- A turbo pump's drive unit slides into a 19-inch rack; this is its front, 482.6 wide, with the operator's controls. Places are (u, v), from the middle and the lower edge.
- Panels below and above end at v = -0.5 and 177.
- Rack threads M6: u = ±232.5, v = 26 and 150.5. Rack strips start at u = ±223.
- Case sides: u = ±205. Its front lip is held at u = -170, 0, 170, v = 23; side brackets at (±215, 134).
- Handles: M4 at u = ±215, v = 38 and 134.
- Clip-in units for 3 mm sheet: display, cut-out 62 x 38, at (-91, 112); rocker switch, 22 x 28.5, at (118, 55).
- Stick-on keypad, 68 x 52, at (-91, 62), with a tail from its middle.
- Buttons, 22 mm: (0, 55), (59, 55). Lamps, 8 mm: u = 4, 56, 108, v = 118.
- Earth wire with an M5 ring: (160, 100); 230 V inside.
- 40 a year.

The display and the rocker clip behind a 3 mm sheet, so the panel is 3 thick. In 5052 aluminium it weighs about 0.65 kg, a third of steel. Everything on it is a hole in a flat plate, which one laser program cuts without tooling. At 176.5 high it keeps 0.5 to each neighbour.

Both clip-in units get their cut-outs as plain windows, and their bezels hide the edges. The keypad needs only a 10 mm hole for its tail. That lies under its middle, so the keypad covers it.

Buttons get 22.3 holes and lamps 8.2, for their threaded necks.

The handles' 4.5 holes lie at u = ±215, in the 18 between case and rack strips. Their upper screws hold the case's brackets as well, so half of a pull on the handles goes straight into the case. Pressed studs hold the lip and the earth wire, which the panel needs because its powder coat insulates it.

The part in FreeCAD (millimetres):

```python
"""Drive fascia."""

import FreeCAD as App
import Part
from FreeCAD import Vector

BOTH = (-1, 1)
SLOT_Z = 195
SLOT_PITCH = 50
RACK_W = 482.6
RACK_HOLES = 465
FASCIA_T = 3
FASCIAS = {"blank": (160.5, 43), "power": (204, 194.5), "drive": (399, 176.5), "gauge": (576, 87.5), "operator": (664, 195.5)}  # lower edge, height
SCREW_INSET = {"blank": 21.5, "power": 26, "drive": 26, "gauge": 10, "operator": 26}
RACK_ROWS = {unit: sorted({SCREW_INSET[unit], h - SCREW_INSET[unit]}) for unit, (_, h) in FASCIAS.items()}
SHELF_BOLT = 14
SHELF_ZS = [SLOT_Z + k * SLOT_PITCH + SHELF_BOLT for k in (0, 4, 10)]
CASE_SCREW_Z = 13
CASES = {"power": (SHELF_ZS[0], 165, 480), "drive": (SHELF_ZS[1], 160, 300), "gauge": (582, 74, 240)}  # floor, height, depth
LIP_STUDS = (-170, 0, 170)
HANDLE_U = 215
HANDLE_PITCH = 96
HANDLE_V = {"power": 101, "drive": 86}
DISPLAY_AT = (-91, 112)
DISPLAY_CUT = (62, 38)
KEYPAD_AT = (-91, 62)
BUTTON_US, BUTTON_V, ROCKER_U, LED_US, LED_V = (0, 59), 55, 118, (4, 56, 108), 118
ROCKER_CUT = (22, 28.5)
FASCIA_EARTHS = {"power": (140, 62), "drive": (160, 100)}


def corners(wide, deep):
    return [(a * wide / 2, b * deep / 2) for a in BOTH for b in BOTH]


def fascia(unit, rounds=(), windows=()):
    low, high = FASCIAS[unit]
    rounds = [*rounds, *[(s * RACK_HOLES / 2, v, 7) for s in BOTH for v in RACK_ROWS[unit]]]
    if unit in CASES:
        rounds += [(u, CASES[unit][0] + CASE_SCREW_Z - low, 3) for u in LIP_STUDS]
    if unit in FASCIA_EARTHS:
        rounds += [(*FASCIA_EARTHS[unit], 5)]
    if unit in HANDLE_V:
        rounds += [(u, HANDLE_V[unit] + v, 4.5) for u, v in corners(2 * HANDLE_U, HANDLE_PITCH)]
    panel = Part.makeBox(RACK_W, high, FASCIA_T, Vector(-RACK_W / 2, 0, -FASCIA_T))
    panel = panel.makeFillet(1.5, [e for e in panel.Edges if abs(e.Length - FASCIA_T) < 1e-6])
    # cutters stand 1 mm proud of both faces
    bottom, through = -FASCIA_T - 1, FASCIA_T + 2
    cutters = [Part.makeCylinder(d / 2, through, Vector(u, v, bottom)) for u, v, d in rounds]
    for (u, v), (wide, deep) in windows:
        cutters.append(Part.makeBox(wide, deep, through, Vector(u - wide / 2, v - deep / 2, bottom)))
    return panel.cut(cutters)


rounds = [(u, BUTTON_V, 22.3) for u in BUTTON_US] + [(u, LED_V, 8.2) for u in LED_US] + [(*KEYPAD_AT, 10)]

result = fascia("drive", rounds, [(DISPLAY_AT, DISPLAY_CUT), ((ROCKER_U, BUTTON_V), ROCKER_CUT)])
Part.show(result)
```
